Two motors drive one gear train in an open gearbox, and this part carries the motors and one end of both gear shafts. From the output shaft's centre (0, 0), in mm, the second shaft is at (0, 43.125) and the motors are at (±40.625, 43.125). Each shaft runs in a flanged ball bearing, 28 mm outside, with 5.5 mm of ring below the flange. The motors are 64 mm across, with 19 mm centring bosses and 10-32 threads 25.4 mm above and below their centres. An opposite plate, 48 mm away, holds the other bearings; four M5-tapped spacers at (±42, -12) and (±24, 84) and two 6 mm dowels at (±44, 6) join it. Bearing loads reach 1.5 kN at stall. Two are needed a year.

Gear centres and bearing alignment decide this part; its strength is easily met. I use 6 mm 6061-T6 plate, thick enough to hold the bearing's 5.5 mm ring. At 1.5 kN the seat sees 1,500/(28 × 5.5) = 10 MPa.

The outline and the screw holes are laser cut. The holes that set position are finished afterwards: the two bearing seats are bored to 27.98 mm for a press fit, with a 0.4 mm lead-in, and the motor bores to 19.05 mm, so that each boss centres its motor on the gear.

The dowel holes are reamed to 5.98 mm. The dowels stay pressed in this plate while the opposite one slides over them, which lines up the seats. The screws need no accuracy and get 5.5 mm holes.

The outline is widest, 124 mm, beside the motors and narrows above and below them. It leaves out the outer part of each motor's face, where there is nothing to hold.

CAD program (build123d, mm):

```python
"""Gearbox motor plate."""

from build123d import *

CLEAR = {3: 3.4, 4: 4.5, 5: 5.5, 6: 6.6}  # clearance holes, by thread
BEARING_D = 28
BEARING_SEAT, SLIP_SEAT = BEARING_D - 0.02, BEARING_D + 0.01  # N7 press fit, used here; H7 slip fit, not used in this plate
OUTPUT_BEARING_D = 35
OUTPUT_SEAT = OUTPUT_BEARING_D - 0.02  # N7
SEATS = (BEARING_SEAT, SLIP_SEAT, OUTPUT_SEAT)
PLATE_T = 6
BORE_LEAD = 0.4
MODULE = 1.25
MOTOR_TEETH, FIRST_TEETH, CLUSTER_TEETH, SECOND_TEETH = 17, 48, 18, 51
FIRST_CENTRES, SECOND_CENTRES = MODULE * (MOTOR_TEETH + FIRST_TEETH) / 2, MODULE * (CLUSTER_TEETH + SECOND_TEETH) / 2
GEARBOX_POSTS = [(u * 42, -12) for u in (-1, 1)] + [(u * 24, 84) for u in (-1, 1)]
GEARBOX_DOWELS = [(u * 44, 6) for u in (-1, 1)]
DOWEL_TIGHT = 5.98
CIM_PILOT = 19.05
CIM_SCREWS = 50.8


def sized(points, d):
    return [(u, v, d) for u, v in points]


def symmetric(half):
    """An outline from its right half, given from the bottom up."""
    return half + [(-u, v) for u, v in reversed(half)]


def lead_in(d, *levels):
    """Chamfers the mouths of the bores of this diameter; levels: only those at these heights."""
    mouths = [e for e in edges().filter_by(GeomType.CIRCLE) if abs(2 * e.radius - d) < 0.001 and (not levels or any(abs(e.arc_center.Z - z) < 0.001
        for z in levels))]
    if mouths:
        chamfer(mouths, BORE_LEAD)


def flat_plate(outline, thick, holes=(), windows=(), corner=4):
    """A plate on z = 0 with rounded corners. holes: (u, v, d); windows: outlines. Bearing seats get a lead-in on both faces."""
    with BuildPart() as plate:
        with BuildSketch() as face:
            Polygon(*outline, align=None)
            for window in windows:
                Polygon(*window, align=None, mode=Mode.SUBTRACT)
            fillet(face.vertices(), corner)
            for u, v, d in holes:
                with Locations((u, v)):
                    Circle(d / 2, mode=Mode.SUBTRACT)
        extrude(amount=thick)
        for seat in SEATS:
            lead_in(seat)
    return plate.part


GEARBOX_SEATS = [(0, 0), (0, SECOND_CENTRES)]
GEARBOX_MOTORS = [(u * FIRST_CENTRES, SECOND_CENTRES) for u in (-1, 1)]
GEARBOX_MOTOR_SCREWS = [(u, v + side * CIM_SCREWS / 2) for u, v in GEARBOX_MOTORS for side in (-1, 1)]

holes = sized(GEARBOX_SEATS, BEARING_SEAT) + sized(GEARBOX_MOTORS, CIM_PILOT) + sized(GEARBOX_POSTS + GEARBOX_MOTOR_SCREWS, CLEAR[5])

result = flat_plate(symmetric([(52, -22), (62, 30), (62, 70), (32, 94)]), PLATE_T, holes + sized(GEARBOX_DOWELS, DOWEL_TIGHT))
```
